The solar array of a display model is a sheet of blue card round a drum, 70.54 mm across over the card. We need the white lines that divide it into twelve panels, and a white border about 1 mm wide along its aft edge.

Take z from the drum's aft rim. A lip of 70.8 mm diameter ends at z 0.4, and the card starts there. Between panels the card ends at z 18.8. The lines lie at 15° and every 30° from there. At 195° the card has an open joint 0.8 mm wide, which must be hidden. Nothing may stand above the lip, or fingers will peel it.

The lines must be evenly spaced without anyone placing them singly. The model is handled indoors. 24 sets a year.

Twelve loose lines would need twelve alignments, so I make lines and border as one comb. The border is the comb's back: it lies against the lip from z 0.4 to 1.4 and squares all twelve teeth at once.

Between card and lip there is 0.13 mm of height. White self-adhesive PET film, 0.1 mm thick with about 0.02 mm of adhesive, stays under it. Laser cutting holds the tooth spacing and needs no die. The flat comb, about 221 mm long, is then rolled round the card as an open ring.

Each tooth is 2° wide, or 1.2 mm, and runs to z 18.8. The first tooth starts the strip and covers the card's 0.8 mm joint with 0.2 mm to spare on each side. At each of the other eleven lines the border has a nick 0.3 mm deep; 0.7 mm of the border remains behind it, so the comb stays whole while it is laid. The first tooth has no nick: at 195° it would lie over the card's joint and bare a spot of it 0.5 mm wide and 0.3 mm high. So the joint is hidden over its whole length.

The part in build123d (millimetres):

```python
"""Seam strip. A comb of self-adhesive film that stands on the wrap: the hem along its aft edge and the twelve raised seams."""

import math
from build123d import *

DRUM_D, DRUM_L = 70, 30.5
LIP_L = 0.4
NOTCH_R = 30.5  # the cuts between the teeth begin at this radius, well inside the film
PANELS, BAND_Z = 12, 18.8
SEAM_A, HEM_Z = 2, 1.4  # the strip that lies over the seams and along the aft edge
NICK_W, NICK_H = 0.5, 0.3  # the break in the hem at each seam but the first, cut as a nick so that the strip stays whole
CARD, FILM, PASTE = 0.25, 0.1, 0.02
WRAP_JOINT_A, WRAP_GAP_A = 195, 1.3
WRAP_R = DRUM_D / 2 + PASTE
SEAM_R = WRAP_R + CARD + PASTE


def polar(radius, angle):
    return radius * math.cos(math.radians(angle)), radius * math.sin(math.radians(angle))


def radial(angle, radius, z):
    """A plane that faces outward there; its y lies along the axis."""
    return Plane((*polar(radius, angle), z), x_dir=(*polar(1, angle + 90), 0), z_dir=(*polar(1, angle), 0))


def make_band(radius, thickness, joint_a, top_z, gaps):
    """An open ring that lies against the drum's lip; from each (station, first angle, last angle) of gaps forward it is cut away, panel by panel."""
    with BuildPart() as band:
        with BuildSketch(Plane.XY.offset(LIP_L)):
            Circle(radius + thickness)
            Circle(radius, mode=Mode.SUBTRACT)
            Polygon((0, 0), polar(DRUM_D, joint_a - WRAP_GAP_A / 2), polar(DRUM_D, joint_a + WRAP_GAP_A / 2), align=None, mode=Mode.SUBTRACT)
        extrude(amount=top_z - LIP_L)
        for z, first, last in gaps:
            with BuildSketch(Plane.XY.offset(z)):
                with PolarLocations(0, PANELS):
                    Polygon(polar(NOTCH_R, first), polar(DRUM_D, first), polar(DRUM_D, last), polar(NOTCH_R, last), align=None)
            extrude(amount=DRUM_L, mode=Mode.SUBTRACT)
    return band.part


def seam_joint():
    """The seam strip begins with the tooth that covers the wrap's joint."""
    return WRAP_JOINT_A - (SEAM_A + WRAP_GAP_A) / 2


half = (360 / PANELS - SEAM_A) / 2
with BuildPart() as strip:
    add(make_band(SEAM_R, FILM, seam_joint(), BAND_Z, [(HEM_Z, -half, half)]))
    # The first tooth has no nick, as it hides the wrap's joint
    with BuildSketch(*[radial(WRAP_JOINT_A + k * 360 / PANELS, WRAP_R, LIP_L) for k in range(1, PANELS)]):
        Polygon((-NICK_W, -NICK_H), (NICK_W, -NICK_H), (0, NICK_H), align=None)
    extrude(amount=2 * CARD, mode=Mode.SUBTRACT)

result = strip.part
```
